- Free-turning side of a robot arm joint: it carries one leg of a fork, opposite the servo's driven disc.
- Datum: the inner face of a 3 × 10 × 4 mm ball bearing, whose inner ring is fixed to the servo by an M3 button screw with a 5.7 mm head.
- The servo's case lies 1 mm inside the datum.
- The fork's leg bears at 3 mm outside it and is 3 mm thick. It ends in an open crescent with an inner radius of 7.15 mm, which slides on sideways.
- Five M3 screws hold the leg, on a 23 mm circle at 45° steps; each enters 3 mm.
- A knock at the claw puts about 60 N across the bearing.
- The bearing must not work its way out.
- 400 a year.

Fork and bearing must share one axis, so the bearing's seat and the hub for the fork belong on one turned piece, here 6061-T6.

The seat is 9.99 mm, a light press on the 10 mm bearing, and 4 mm deep. Beyond it a 1 mm lip with an 8 mm bore holds the outer ring in, and still lets the 5.7 mm screw head through to the inner ring.

The flange is 30 mm across and 3 mm thick, which fills the space up to the fork and gives the M3 screws six turns of thread. It has eight holes at 45°, so the five screws fit in any of eight positions. A 14 mm hub stands 2 mm proud and enters the crescent with 0.15 mm to spare. It places the leg and takes a 60 N knock that pushes the fork inward or sideways before the screws do; a pull toward the crescent's closed side rests on the screws.

The model, in FreeCAD:

```python
"""Large idler disc. Runs on a bearing opposite a large servo's output."""

import math
import FreeCAD as App
import Part
from FreeCAD import Vector

SHEET = 2
SEAT = 0.01
BIG = dict(disc=30, pcd=23, holes=8, bearing=(3, 10, 4), lip=8)
DISC_HUB = 14
BIG_DISC_T = 3


def polar(r, angle):
    return r * math.cos(math.radians(angle)), r * math.sin(math.radians(angle))


def circle_of(d, count=4, start=45):
    return [polar(d / 2, start + 360 * k / count) for k in range(count)]


def outline(*corners):
    """A polygon in the XZ plane. A corner's third number chamfers it."""
    corner_points = [Vector(corner[0], 0, corner[1]) for corner in corners]
    points = []
    for i, (x, z, *size) in enumerate(corners):
        point = corner_points[i]
        if size:
            before = corner_points[i - 1] - point
            after = corner_points[(i + 1) % len(corners)] - point
            points.append(point + before * (size[0] / before.Length))
            points.append(point + after * (size[0] / after.Length))
        else:
            points.append(point)
    return Part.Face(Part.makePolygon(points + [points[0]]))


seat, wide = BIG["bearing"][1] - SEAT, BIG["bearing"][2]
top = BIG_DISC_T + SHEET
profile = outline((seat / 2, 0, 0.3), (BIG["disc"] / 2, 0, 0.3), (BIG["disc"] / 2, BIG_DISC_T, 0.3), (DISC_HUB / 2, BIG_DISC_T),
                  (DISC_HUB / 2, top, 0.3), (BIG["lip"] / 2, top), (BIG["lip"] / 2, wide), (seat / 2, wide))
disc = profile.revolve(Vector(0, 0, 0), Vector(0, 0, 1), 360)
holes = [Part.makeCylinder(3 / 2, top + 2, Vector(x, y, -1)) for x, y in circle_of(BIG["pcd"], BIG["holes"], 0)]

result = disc.cut(holes)
Part.show(result)
```
